- Shows the maker, type and ratings of a switchboard section: six lines of up to 45 characters, 5 mm high, to be read from 1.5 m.
- It must stay legible for the life of the board, through wiping and in a 40 °C room.
- It sits on a flat, powder-coated steel plate near the top of the front. Between the neighbouring covers 444 mm of width is visible; between the plate's bends 89 mm of height is flat.
- That steel plate shuts off live parts, so it may get no extra holes.
- No load beyond a cleaning cloth.
- One for each section, 1,000 a year, with details that change from order to order.

Text that changes with each order rules out a printing plate or a die. I take phenolic engraving laminate, 1.5 mm thick: text engraved in it later can't be wiped off. The blank is routed from the sheet with a standard cutter, so its size needs no tool of its own. A laser would char the phenolic resin at the edges and give off phenol and formaldehyde.

Six lines at 9 mm pitch take 54 mm, and 63.5 mm of height leaves nearly 5 mm above and below. Forty-five characters at about 4.2 mm take 189 mm, and 206 mm of width leaves 8.5 mm at each end. That fits the flat area with room to spare.

The plate is a plain rectangle without holes. It is held by adhesive, because screws would need openings in the steel that guards the live parts. With no load on it, the full area of 206 x 63.5 mm is ample for the bond.

The part in build123d (millimetres):

```python
"""Name plate."""

from build123d import *

TAG_T = 1.5
NAME_PLATE = (206, 63.5)
UP = (Align.CENTER, Align.CENTER, Align.MIN)


def pierce(plane, spots, d, reach=8):
    """Cuts round holes, to this reach on both sides of the plane."""
    with Locations(*[plane.location * Pos(*spot) for spot in spots]):
        Cylinder(d / 2, 2 * reach, mode=Mode.SUBTRACT)


size = NAME_PLATE
t = TAG_T
holes = ()

with BuildPart() as sheet:
    Box(*size, t, align=UP)
    for spots, d in holes:
        pierce(Plane.XY, spots, d, 2 * t)

result = sheet.part
```
